- Moving block of an electric slider: takes the tool and rides on two ball rows. 6,000 a year.
- Datum: mid-length y = 0, screw line x = 0, slider underside z = 0; mm.
- Track bars 2.9 x 5 x 66, bonded; rows at x ±19, z 12, bar backs 3.3 inboard. Balls of 3 return at x ±13.
- Turn caps, both ends: M2 at (±16, 17.4); 2 mm pegs at (±16, 21.3) and (±8, 10.7).
- Screw at z 25. Nut 20 x 30 enters from the front; M3 on 18 x 18. Buffer plug 15 x 4 at the rear.
- Trough 39 wide, floor z 7. Top slot 11 wide, z 38 to 40.
- Tool face z 50: M4 on 26 x 30; 4 H7 at (13, 9.5), (-13, -9.5).
- Cover: M3 at (±13, 0), seat z 46.
- Dust strip 18 wide crosses on a guide, underside z 46.4; it falls from y ±16.4 to the deck at ±42.
- Load: 317 N down at x -150.

Guide block, neck and table share one profile, so the part is extruded in 6063-T6. Rail grooves, table and ends are then milled.

The neck is 9.6 mm wide and leaves 0.7 mm to each side of the slot. Table and neck are cut back to 40.6 mm long, where the strip dips. The side load bends the neck to 77 MPa, or 140 if only the part behind the nut's bore carries.

The channel between the tool pads is 19.2 mm wide with its floor at z 45, which leaves 1.4 mm for the strip's guide. The table there is only 4.2 mm thick. With the load taken at the tool's screw lines it sees about 137 MPa, against a yield of about 170.

The nut's bore is 20.3 mm, so the nut can centre itself on the screw before its flange is tightened. The 3.5 mm return bores lie 0.9 mm from the rail grooves and have chamfered mouths.

The part in FreeCAD (millimetres):

```python
"""Carriage."""

import math

import FreeCAD as App
import Part
from FreeCAD import Vector

PITCH = {2: 0.4, 2.5: 0.45, 3: 0.5, 4: 0.7}
LEAD_IN = 0.4  # chamfer at the mouth of each seat
AXIS_Z = 25  # screw and motor above the underside
BASE_W = 52
PIN_D = 4
REAM_ROOM = 0.5
ROW_X, ROW_Z, TURN_R = 19, 12, 3
RETURN_X = ROW_X - 2 * TURN_R
RETURN_D = 3.5
RETURN_EDGE = 0.2
RAIL_T, RAIL_W, RAIL_GAP = 2.9, 5, 0.4  # the gap is from the ball's centre to the rail's face
BOND = 0.05  # epoxy behind and beside each rail
RAIL_BACK = RAIL_GAP + RAIL_T
GROOVE_BACK, GROOVE_W = RAIL_BACK + BOND, RAIL_W + 2 * BOND
CAP_SCREW, CAP_TAP = (16, 17.4), 6
CAP_PEGS = [(16, 21.3), (8, 10.7)]
PEG_D = 2
PEG_L = 2
CAR_L, CAR_X, CAR_BOTTOM, CAR_SHOULDER, NECK_X = 66, 18.5, 7.8, 37.3, 4.8
TABLE_Z, CHANNEL_Z, BOSS_Z, TOOL_Z = 40.8, 45, 46, 50
TOOL_X, TOOL_Y, TOOL_PIN_Y = 13, 15, 9.5
PAD_W, PAD_IN, PAD_OUT = 6.8, 4.8, 20.3
TOOL_HOLES = [(x, y) for x in (-TOOL_X, TOOL_X) for y in (-TOOL_Y, TOOL_Y)]
TOOL_PINS, TOOL_PIN_DEPTH = [(TOOL_X, TOOL_PIN_Y), (-TOOL_X, -TOOL_PIN_Y)], 6
TOOL_SINK = 4.6  # chamfered mouths of all six holes
HOOD_SCREWS = [(-TOOL_X, 0), (TOOL_X, 0)]
SCREW_ROOM = 13
NUT_D = 20
NUT_L = 30
NUT_TAP = 8
NUT_ROOM = NUT_D + 0.3  # the nut centres itself on the screw before its flange is tightened
NUT_SCREWS = [(x, z) for x in (-9, 9) for z in (-9, 9)]
BUFFER_PLUG = 4
SMALL_D = 15
DOWN = Vector(0, 0, -1)
REAR = Vector(0, 1, 0)


def facing(side, y, spots=((0, 0),), x=0, z=0):
    """Places at y whose own z points to the rear (1) or to the front (-1)."""
    turn = App.Rotation(Vector(1, 0, 0), -90 * side)
    return [App.Placement(Vector(x + u, y, z + v), turn) for u, v in spots]


def on_top(spots):
    """Places on the table's top."""
    return [App.Placement(Vector(x, y, TOOL_Z), App.Rotation()) for x, y in spots]


def drill(body, tool, places):
    """The body less the tool at each place."""
    return body.cut([tool.transformed(place.toMatrix()) for place in places])


def outline(corners):
    """A face in the XZ plane from (x, z, radius) corners."""
    points = [Vector(x, 0, z) for x, z, _ in corners]
    arcs, ends = [], []
    for i, (_, _, radius) in enumerate(corners):
        corner = points[i]
        if not radius:
            arcs.append(None)
            ends.append((corner, corner))
            continue
        before = (points[i - 1] - corner).normalize()
        after = (points[(i + 1) % len(points)] - corner).normalize()
        half = before.getAngle(after) / 2
        reach = radius / math.tan(half)
        start, finish = corner + before * reach, corner + after * reach
        middle = corner + (before + after).normalize() * (radius / math.sin(half) - radius)
        arcs.append(Part.Arc(start, middle, finish).toShape())
        ends.append((start, finish))
    edges = []
    for i, arc in enumerate(arcs):
        edges.append(Part.LineSegment(ends[i - 1][1], ends[i][0]).toShape())
        if arc:
            edges.append(arc)
    return Part.Face(Part.Wire(edges))


def both_sides(half):
    return [*half, *[(-x, z, r) for x, z, r in half[::-1]]]


def bore(d, depth, top=0):
    """A plain round room, down from z = top."""
    return Part.makeCylinder(d / 2, depth, Vector(0, 0, top), DOWN)


def drilled_depth(d, depth):
    return depth + 2 * PITCH[d]


def tapped(d, depth):
    """The room of a blind thread and of its drill, down from z = 0."""
    core, deep = d - PITCH[d], drilled_depth(d, depth)
    return bore(d, depth).fuse(bore(core, deep - depth, -depth))


def seat(d, depth, edge=LEAD_IN):
    """The room of a bore with its lead-in, down from z = 0."""
    mouth = Part.makeCone(d / 2 + edge, d / 2, edge, Vector(0, 0, 0), DOWN)
    return mouth.fuse(bore(d, depth - edge, -edge))


def sink(d):
    """The room of a 90 degree countersink, down from z = 0."""
    return Part.makeCone(d / 2, 0, d / 2, Vector(0, 0, 0), DOWN)


def carriage_section():
    """Guide block, neck through the slot, and a table with the strip's channel between its pads."""
    low, high, back = ROW_Z - GROOVE_W / 2, ROW_Z + GROOVE_W / 2, ROW_X - GROOVE_BACK
    outer, inner = TOOL_X + PAD_W / 2, TOOL_X - PAD_W / 2
    half = [(16.6, CAR_BOTTOM, 0.5), (CAR_X, 9, 0.5), (CAR_X, low, 0), (back, low, 0), (back, high, 0), (CAR_X, high, 0), (CAR_X, 24, 1), (12.3, 28, 2), (12.3, 35.8, 1),
            (10.8, CAR_SHOULDER, 1), (NECK_X, CAR_SHOULDER, 0.6), (NECK_X, TABLE_Z, 0.6), (outer, TABLE_Z, 0.5), (outer, TOOL_Z, 0), (inner, TOOL_Z, 0), (inner, CHANNEL_Z, 0.4)]
    return outline(both_sides(half))


def pair(spot):
    return [(-spot[0], spot[1]), spot]


PEG_HOLES = [spot for peg in CAP_PEGS for spot in pair(peg)]

end = CAR_L / 2
carriage = carriage_section().translated(REAR * -end).extrude(REAR * CAR_L)
carriage = carriage.cut(Part.makeCylinder(SCREW_ROOM / 2, CAR_L + 2, Vector(0, -end - 1, AXIS_Z), REAR))
for y in (-end - PAD_OUT, end + PAD_OUT):  # table and neck end where the strip dips
    carriage = carriage.cut(Part.makeBox(BASE_W, CAR_L, TOOL_Z, Vector(-BASE_W / 2, y - CAR_L / 2, CAR_SHOULDER)))
carriage = carriage.cut(Part.makeBox(BASE_W, 2 * PAD_IN, TOOL_Z, Vector(-BASE_W / 2, -PAD_IN, BOSS_Z)))

carriage = drill(carriage, bore(4, TOOL_Z - TABLE_Z), on_top(TOOL_HOLES))
carriage = drill(carriage, bore(3, TOOL_Z - TABLE_Z), on_top(HOOD_SCREWS))
carriage = drill(carriage, bore(PIN_D, TOOL_PIN_DEPTH), on_top(TOOL_PINS))
carriage = drill(carriage, sink(TOOL_SINK), on_top(TOOL_HOLES + TOOL_PINS))

carriage = drill(carriage, seat(NUT_ROOM, NUT_L + 1), facing(-1, -end, z=AXIS_Z))
carriage = drill(carriage, seat(SMALL_D, BUFFER_PLUG + 0.5), facing(1, end, z=AXIS_Z))
carriage = drill(carriage, tapped(3, NUT_TAP), facing(-1, -end, NUT_SCREWS, z=AXIS_Z))
for side in (-1, 1):
    carriage = drill(carriage, seat(RETURN_D, end, RETURN_EDGE), facing(side, side * end, pair((RETURN_X, ROW_Z))))
    carriage = drill(carriage, tapped(2, CAP_TAP), facing(side, side * end, pair(CAP_SCREW)))
    pegs = facing(side, side * end, PEG_HOLES)
    carriage = drill(carriage, seat(PEG_D, PEG_L + REAM_ROOM, RETURN_EDGE), pegs)
    carriage = drill(carriage, bore(PEG_D - 0.2, PEG_L + 2 * REAM_ROOM), pegs)

result = carriage.removeSplitter()
Part.show(result)
```
